- Purpose: keeps a torch cable and a bundle of motor leads apart where both pass through one fixed pipe in a robot's elbow.
- Pipe: 62 mm bore, narrowing to 59 mm at a step. The part rests against that step. Datum: the pipe's axis, with y up and x to the side of the fixing screw.
- Torch cable: 30 mm across, centred at x = 0, y = 13, in line with the wire feeder.
- Motor leads: they need a round way 24 mm across below the cable, as their plugs are drawn through it.
- Fixing: one countersunk M4 x 12 through the pipe wall along x, 5 mm behind the step.
- Motion: beyond the pipe, both bundles twist by ±155° and rub on this part.
- 800 a year; dry, 5 to 40 °C.

Cable jackets rub here on every roll of the forearm, so I want a slippery material without sharp edges: acetal, turned as a disc, with both openings milled and the edges tumbled.

The disc is 61.8 mm across, which slides into the 62 mm bore. It is 10 mm thick, so the M4 thread sits at mid-thickness with 3 mm of plastic on either side.

The two ways take 55 mm of the 62 mm bore, so the room must be shared out carefully. The cable's opening is fixed at y = 13. I put the leads' opening at x = −5, y = −15.5. The centres are then 28.9 mm apart, which leaves a web of 1.4 mm between the openings and at least 2.4 mm at the rim. Directly below the cable, at the same height, the web would be only 1 mm. The web parts the bundles and carries no load.

The cable's opening is 31 mm across. At 30 mm, the same as the cable, it would leave the cable no play to be drawn through or to turn. The extra millimetre takes 0.5 mm from the web, and the 1.4 mm that remain are enough for a web without load.

The part in FreeCAD (millimetres):

```python
"""Divider."""

import math
import FreeCAD as App
import Part
from FreeCAD import Vector

X, Z = Vector(1, 0, 0), Vector(0, 0, 1)
PITCH = {4: 0.7}
GUIDE_PIPE_D = 70
GUIDE_PIPE_BORE = 62
DIVIDER_AT = 120
DIVIDER_T = 10
LEAD_WAY, LEAD_WAY_D = (-5, -15.5), 24  # the wrist's leads and their plugs pass the divider here
WIRE_LINE = 13  # the welding wire leaves the feeder this far above the roll axis
TORCH_CABLE_D, TORCH_CABLE_PLAY = 30, 1  # with this play the cable can be drawn through its opening, and turn there

DIVIDER_SCREW = Vector(GUIDE_PIPE_D / 2 - 0.4, 0, DIVIDER_AT + DIVIDER_T / 2)


def opening(y, z, d):
    return Part.makeCylinder(d / 2, DIVIDER_T + 1, Vector(y, z, DIVIDER_AT - 0.5), Z)


def point_length(d):
    return d / 2 * math.tan(math.radians(20))


def threaded(origin, m, depth):
    """A tapped hole that opens toward X, with its core drill's point."""
    core, deep = round(m - PITCH[m], 1), depth + 2 * PITCH[m]
    profile = [
        (-deep - point_length(core), 0),
        (0.5, 0),
        (0.5, m / 2),
        (-depth, m / 2),
        (-depth, core / 2),
        (-deep, core / 2),
    ]
    points = [origin + Vector(x, r, 0) for x, r in profile]
    section = Part.Face(Part.makePolygon(points + points[:1]))
    return section.revolve(origin, X, 360)


divider = Part.makeCylinder((GUIDE_PIPE_BORE - 0.2) / 2, DIVIDER_T, Vector(0, 0, DIVIDER_AT), Z)
divider = divider.makeChamfer(0.5, [e for e in divider.Edges if isinstance(e.Curve, Part.Circle)])

# openings for the torch cable and the wrist's leads
divider = divider.cut(opening(0, WIRE_LINE, TORCH_CABLE_D + TORCH_CABLE_PLAY))
divider = divider.cut(opening(*LEAD_WAY, LEAD_WAY_D))

# divider's screw
divider = divider.cut(threaded(DIVIDER_SCREW - X * 3.7, 4, 9.5))

result = divider
Part.show(result)
```
